Design the rod that works a running robot's ankle. It runs from a crank in the shank down to a pin at the heel, and both pins are parallel.

From the upper pin's centre, the lower pin lies 273 mm away. Both are ground steel, 10 mm in diameter. The crank pin leaves 8.4 mm along its length between the crank's face and a retaining washer. Round each pin's centre there is room for an eye of 9.5 mm radius.

The foot's peak torque is 59 N m. The rod's shortest lever about the ankle is 20.5 mm, at the toe-down end, which makes 2.9 kN. It pulls when the toe pushes and is squeezed when the heel lands, at every stride. The eyes swing to and fro and won't be greased in service. Track dust gets in. 300 a year.

The rod sees 2.9 kN both ways, so buckling matters as much as tension. I mill it from 8 mm thick 7075, which leaves 0.4 mm of side play on the crank pin.

Each eye is 18 mm across with a 12 mm bore for a dry composite bush of 10 x 12 x 8 mm, as nobody will grease it. The bush carries 2,900/(10 x 8) = 36 MPa. The eye's two 3 mm walls have 48 mm² between them, so they see 60 MPa.

Between the eyes the bar swells from 8 mm wide at the necks to 13 mm in the middle, where a strut bows most. Sideways it is only 8 mm thick. Taken as an even 10 mm wide and free at both pins, it buckles at π² x 71,000 x 427/273² = 4.0 kN, above the load. The rod is symmetrical, so it fits either leg and either way up.

The part in OpenSCAD (millimetres):

```openscad
// Ankle rod. It swells in the middle, against buckling when the heel lands.

$fn = 96;

EDGE = 0.3;
ANKLE_ROD = 273;
ANKLE_ROD_T = 8;
ANKLE_PIN = 10;
ANKLE_EYE = 9;
eps = 0.01;

function spoke(r, angle, centre = [0, 0]) = centre + r * [cos(angle), sin(angle)];

// The direction from the centre of circle a to where its tangent to circle b leaves it.
function out(a, b) =
    atan2(b[1] - a[1], b[0] - a[0]) - acos((a[2] - b[2]) / norm([b[0] - a[0], b[1] - a[1]]));

// An angle brought into 0 to 360.
function turn(angle) = (angle % 360 + 360) % 360;

// A face whose edge runs anticlockwise round circles [u, v, radius], tangent to each; a negative radius is a hollow.
module belt(circles) {
    n = len(circles);
    polygon([
        for (k = [0 : n - 1])
            let (
                c = circles[k],
                start = out(circles[(k + n - 1) % n], c),
                end = out(c, circles[(k + 1) % n]),
                sweep = c[2] > 0 ? turn(end - start) : -turn(start - end)
            )
            for (i = [0 : $fn])
                spoke(c[2], start + sweep * i / $fn, [c[0], c[1]])
    ]);
}

// Cutter for a hole through depth, in from z = 0 down; mouth is a 45 degree lead-in.
module hole(d, depth, mouth) {
    translate([0, 0, -depth - eps])
        cylinder(d = d, h = depth + 2 * eps);
    translate([0, 0, -mouth])
        cylinder(d1 = d, d2 = d + 2 * (mouth + eps), h = mouth + eps);
}

eyes = [[0, 0], [0, -ANKLE_ROD]];
waist = [
    [-16, -15, -12],
    [1500 - 6.5, -ANKLE_ROD / 2, 1500],
    [-16, 15 - ANKLE_ROD, -12]
];

difference() {
    rotate([90, 0, 0])
        linear_extrude(ANKLE_ROD_T, center = true)
            belt([
                [eyes[0][0], eyes[0][1], ANKLE_EYE],
                each waist,
                [eyes[1][0], eyes[1][1], ANKLE_EYE],
                for (k = [2 : -1 : 0]) [-waist[k][0], waist[k][1], waist[k][2]]
            ]);

    for (p = eyes)
        translate([p[0], ANKLE_ROD_T / 2, p[1]])
            rotate([-90, 0, 0])
                hole(ANKLE_PIN + 2, ANKLE_ROD_T, EDGE);
}
```
